This part holds a right-angle gearbox in front of a carriage plate and supports the pinion shaft between them. Distances run forward from the plate's front, on the shaft's axis. The 30 mm plate has a 70 mm H7 bore and four M8 threads at 120 x 76 mm. The gearbox's 90 mm square face lies at +92, with a 64 mm pilot and four M6 threads at 70 x 70 mm. A 25 x 52 x 15 mm bearing sits from -31 to -16, carries 2.7 kN and must float axially. The pinion starts at -42. A 56 mm clamp collar turns between +63 and +83; a key must reach its screw from below, 19 mm off the axis at +73. Torque is 60 N m. Yearly need: 150.

Bearing and gearbox share one shaft, so their seats must be concentric. I let the bore step down from the gearbox end, 64, 54, then 52 mm. The gearbox face, pilot and bearing seat are then all turned in one chucking.

The body is milled from 6061-T6 because it rides on a carriage. A 160 x 108 x 20 mm flange takes the M8 screws, and a nose of 70 mm fits the plate's bore and ends at -38, 4 mm short of the pinion. The bearing seat is 26.5 mm long for a 15 mm bearing, so the outer ring can float.

The gearbox's threads face the plate, so its screws enter from behind. I notch the 90 mm square body at its corners and leave four 12 mm ears. Each notch is 36 mm long and admits an M6 x 25 with its head; a 7.5 mm hole through the flange lets the key in. Another such hole from below reaches the collar.

CAD program (FreeCAD, mm):

```python
"""Gearbox mount."""

import FreeCAD as App
import Part
from FreeCAD import Vector

CLEAR = {4: 4.8, 5: 5.5, 6: 6.6, 8: 9, 12: 13}
LEAD_IN = 0.5
SLIP = 0.06  # H7/f7: a pilot is this much under its bore
MOUNT_W, MOUNT_H, MOUNT_T, MOUNT_R, MOUNT_HOLES = 160, 108, 20, 4, (120, 76)
BOX, BOX_CORNER = 90, 4  # the square of the gearbox and of the mount's body
MOUNT_L = 92
MOUNT_EAR, NOTCH, NOTCH_R = 12, (19, 16, 36), 3.5  # the body's corners are notched behind four ears, for the gearbox's screws
MOUNT_SPIGOT, MOUNT_NOSE, MOUNT_THROAT = 70, 38, 54
BEARING_D = 52
SHAFT_SEAT_END = -11
SHAFT_STEP = 63
BOX_PILOT = 64
BOX_HOLES = 70
COLLAR_W = 20
OUT_COLLAR = (56, 8, 19)
KEY_HOLE = 7.5
DOWN = Vector(0, 0, -1)


def grid(dx, dy, z):
    """Four places at the corners of a rectangle."""
    return [Vector(sx * dx / 2, sy * dy / 2, z) for sx, sy in ((-1, -1), (1, -1), (1, 1), (-1, 1))]


def bore(d, depth, place, direction=DOWN):
    """A hole down from a place."""
    return Part.makeCylinder(d / 2, depth, place, direction)


def turned(outline):
    """Revolves an outline of (diameter, z) about z."""
    points = [Vector(d / 2, 0, z) for d, z in outline]
    half = Part.Face(Part.makePolygon(points + points[:1]))
    return half.revolve(Vector(0, 0, 0), Vector(0, 0, 1), 360)


def rounded_box(x, y, z, radius, corner, axis):
    """A box from its low corner, with the edges along the axis rounded."""
    box = Part.makeBox(x, y, z, corner)
    edges = [e for e in box.Edges if abs(e.tangentAt(e.FirstParameter).dot(axis)) > 0.9]
    return box.makeFillet(radius, edges)


def mount_bore():
    """(diameter, z) through the mount, from the pinion to the gearbox."""
    c = LEAD_IN
    return [(BEARING_D + 2 * c, -MOUNT_NOSE), (BEARING_D, c - MOUNT_NOSE), (BEARING_D, SHAFT_SEAT_END), (MOUNT_THROAT, SHAFT_SEAT_END + 1),
            (MOUNT_THROAT, MOUNT_T), (BOX_PILOT, MOUNT_T), (BOX_PILOT, MOUNT_L - c), (BOX_PILOT + 2 * c, MOUNT_L)]


NOTCH_AT = MOUNT_L - MOUNT_EAR - NOTCH[2] / 2
CLAMP_KEY_AT = Vector(OUT_COLLAR[2], -BOX / 2, SHAFT_STEP + COLLAR_W / 2)

flange = rounded_box(MOUNT_W, MOUNT_H, MOUNT_T, MOUNT_R, Vector(-MOUNT_W / 2, -MOUNT_H / 2, 0), Vector(0, 0, 1))
body = rounded_box(BOX, BOX, MOUNT_L, BOX_CORNER, Vector(-BOX / 2, -BOX / 2, 0), Vector(0, 0, 1))
spigot = Part.makeCylinder((MOUNT_SPIGOT - SLIP) / 2, MOUNT_NOSE, Vector(0, 0, -MOUNT_NOSE))
spigot = spigot.makeChamfer(2 * LEAD_IN, [e for e in spigot.Edges if e.CenterOfMass.z < 0.01 - MOUNT_NOSE])
mount = flange.multiFuse([body, spigot]).removeSplitter()

mount = mount.cut(turned([(0, -MOUNT_NOSE), *mount_bore(), (0, MOUNT_L)]))

cuts = [bore(CLEAR[8], MOUNT_T, p) for p in grid(*MOUNT_HOLES, MOUNT_T)]
for x in (-BOX / 2, BOX / 2):
    for y in (-BOX / 2, BOX / 2 - NOTCH[1]):
        corner = Vector(x - NOTCH[0], y, NOTCH_AT - NOTCH[2] / 2)
        cuts.append(rounded_box(2 * NOTCH[0], NOTCH[1], NOTCH[2], NOTCH_R, corner, Vector(0, 1, 0)))
for d, z, depth in ((CLEAR[6], MOUNT_L, MOUNT_EAR), (KEY_HOLE, NOTCH_AT, NOTCH_AT)):  # a key reaches the screws through flange and body
    cuts += [bore(d, depth, p) for p in grid(BOX_HOLES, BOX_HOLES, z)]
cuts.append(bore(KEY_HOLE, BOX / 2, CLAMP_KEY_AT, Vector(0, 1, 0)))  # and the output's clamp screw from below

for tool in cuts:
    mount = mount.cut(tool)

result = mount.removeSplitter()
Part.show(result)
```
